- A hand-turned ring that locks a drone's arm to its hull and also pushes it off again.
- Datum: the joint face; + is toward the arm.
- Hull side: M42 x 1.5 male thread from -11.5 to -2. Behind it, at -12.6, an O-ring of 1.5 mm cord sits on a 40 mm root and needs a bore to seal in. The hull's stub begins at -15.
- Arm side: flange 40 mm across from 0 to +5, then a 33.7 mm shank. The arm tube, 36 mm across, begins at +9 and is fitted after the ring.
- The ring stays on the arm when undone, mustn't shake loose and mustn't let rain in at either end.
- Turned with wet or gloved hands, without tools.
- Yearly number: 300.

There are 24 mm between stub and arm tube, and the collar fills 23.3 of them. Its lip, bored 34 mm, sits behind the flange. Tightening pulls the flange onto the joint face. Undoing pushes the lip against the end of the 36 mm tube, which draws the plug out and keeps the collar captive.

The thread is 9.5 mm long, about six turns. In front of it a plain 42.4 mm mouth squeezes the O-ring from 1.5 to 1.2 mm. A groove in the lip, 36.2 mm across, holds a second ring that rubs on the shank. It seals that end, and its drag keeps vibration from turning the collar.

For grip there are 20 flutes, 0.9 mm deep, in a 48.5 mm band. The ends are 46 mm, below the flutes' floor, so they stay smooth.

It is turned from 6061-T6 bar, the flutes are milled, and it is anodised.

The part in OpenSCAD (millimetres):

```openscad
// Collar. z counts from its threaded mouth toward the arm, so the joint face lies at z = 14.5.
//
// FLANGE_BACK, COLLAR_IN and COLLAR_OUT are distances from the hull's centre, where the joint face is at 309.

$fn = 160;

THREAD_D = 42;
FLANGE_BACK = 314;
DRAG_GROOVE_D = 36.2;
DRAG_W = 2;
COLLAR_IN = 294.5;
COLLAR_OUT = 317.8;
COLLAR_D = 48.5;
COLLAR_END_D = 46;
COLLAR_BAND = 16;
COLLAR_FLUTES = 20;
FLUTE_D = 6;
FLUTE_DEPTH = 0.9;
COLLAR_MOUTH_L = 3.5;
COLLAR_THREAD_L = 13;
COLLAR_RELIEF = 42.4;
COLLAR_BORE = 34;  // captive between flange and tube, so that it also draws the plug
COLLAR_L = COLLAR_OUT - COLLAR_IN;
COLLAR_LIP = FLANGE_BACK - COLLAR_IN;
BAND_FROM = (COLLAR_L - COLLAR_BAND) / 2;
DRAG_Z = (COLLAR_LIP + COLLAR_L) / 2;
COLLAR_OUTSIDE = [
    [COLLAR_END_D - 1, 0],
    [COLLAR_END_D, 0.5],
    [COLLAR_END_D, BAND_FROM],
    [COLLAR_D, BAND_FROM + 1],
    [COLLAR_D, COLLAR_L - BAND_FROM - 1],
    [COLLAR_END_D, COLLAR_L - BAND_FROM],
    [COLLAR_END_D, COLLAR_L - 1.5],
    [COLLAR_END_D - 3, COLLAR_L]
];
COLLAR_INSIDE = [
    [COLLAR_BORE, COLLAR_L],
    [COLLAR_BORE, COLLAR_LIP],
    [COLLAR_RELIEF, COLLAR_LIP],
    [COLLAR_RELIEF, COLLAR_THREAD_L],
    [THREAD_D, COLLAR_THREAD_L],
    [THREAD_D, COLLAR_MOUTH_L],
    [COLLAR_RELIEF, COLLAR_MOUTH_L],
    [COLLAR_RELIEF, 1],
    [COLLAR_RELIEF + 1, 0]
];

module half_section(outline) {
    polygon([for (p = outline) [p[0] / 2, p[1]]]);
}

module collar() {
    difference() {
        rotate_extrude()
            half_section(concat(COLLAR_OUTSIDE, COLLAR_INSIDE));

        // drag ring's groove
        translate([0, 0, DRAG_Z])
            cylinder(d = DRAG_GROOVE_D, h = DRAG_W, center = true);

        // flutes between the ribs
        for (i = [0 : COLLAR_FLUTES - 1])
            rotate([0, 0, i * 360 / COLLAR_FLUTES])
                translate([(COLLAR_D + FLUTE_D) / 2 - FLUTE_DEPTH, 0, 0])
                    cylinder(d = FLUTE_D, h = COLLAR_L);
    }
}

collar();
```
